A workshop crane's base has two side members, each splayed 10 degrees from straight ahead. This part joins the rear tube to the channel that holds a folding leg. Stations run along the side member's centreline from the rear tube's axis.

- Rear tube: 70 mm square, its front face 35 mm ahead of its axis.
- Channel: 72 mm wide inside, starts at 175; its floor is 45 mm below the centreline and its rims 40 mm above.
- Leg: 70 mm square, on a hinge pin at 305. It folds up through 100 degrees and must then come to rest against this part.
- A flat stay lies on the inner side face, on an M16 bolt at 105, and pulls up with 18.5 kN.
- The rear tube pushes up with 6.5 kN at most.
- Indoor use on oily floors.
- 6,000 a year, the same piece left and right.

The stub is a short beam that also acts as the folded leg's stop. At its front end the moment is at most 6.5 kN x 263 mm + 18.5 kN x 158 mm = 4.6 kN m. In 70 x 70 x 5 box tube of S355 that gives about 190 MPa, even if the channel took none of it.

The 70 mm width slips into the 72 mm channel, and 88 mm of overlap leaves long edges to weld. The rear end is mitred 10 degrees to lie on the rear tube. The front end is square and stops at 263.3, where its top edge meets the leg's face at exactly 100 degrees.

One 16.5 mm hole runs through both walls at 105 for the stay's bolt. The tube is symmetrical top to bottom, so turning it over makes the other hand. It is sawn, drilled in a jig, welded in and powder coated with the base.

The part in CadQuery (millimetres):

```python
"""Side stub."""

from math import cos, radians, sin, tan
import cadquery as cq

TUBE = 70
STUB_TUBE = (TUBE, TUBE, 5)
TUBE_CORNER = 2  # outside radius, in walls
M16_HOLE = 16.5
SPLAY = 10
STAY_AT = 105
HINGE_AT = 305
FOLD = 100
STUB_TO = HINGE_AT - (TUBE - STUB_TUBE[1] * cos(radians(FOLD))) / 2 / sin(radians(FOLD))  # the folded leg leans on the stub's end
CHANNEL = (TUBE + 2, 6, 14)  # folded pieces: inside width, thickness, inside radius
STUB_SHIFT = (CHANNEL[0] - STUB_TUBE[0]) / 2  # the welding jig clamps the stub against the inner flank; the outer weld bridges the play
STUB_CUT = (STUB_TUBE, (TUBE / 2 - STUB_SHIFT * sin(radians(SPLAY))) / cos(radians(SPLAY)), STUB_TO, SPLAY)


def across(width, x, z=0, d=M16_HOLE):
    """A hole along y through both walls."""
    return cq.Workplane("XZ").center(x, z).circle(d / 2).extrude(width, both=True)


def box_tube(section, x0, x1, mitre):
    """Box tube along x, sawn to length and mitred at x0."""
    w, h, wall = section
    length = x1 - x0 + h
    profile = cq.Workplane("YZ", origin=(x0 - h, 0, 0))
    bore = (
        profile.rect(w - 2 * wall, h - 2 * wall)
        .extrude(length)
        .edges("|X")
        .fillet((TUBE_CORNER - 1) * wall)
    )
    slant = w * tan(radians(mitre))
    offcut = (
        cq.Workplane("XY")
        .polyline([(x0 - slant, -w), (x0 + slant, w), (x0 - 2 * h, w), (x0 - 2 * h, -w)])
        .close()
        .extrude(h, both=True)
    )
    return (
        profile.rect(w, h)
        .extrude(length)
        .edges("|X")
        .fillet(TUBE_CORNER * wall)
        .cut(bore)
        .cut(offcut)
    )


result = box_tube(*STUB_CUT).cut(across(STUB_TUBE[0], STAY_AT))
```
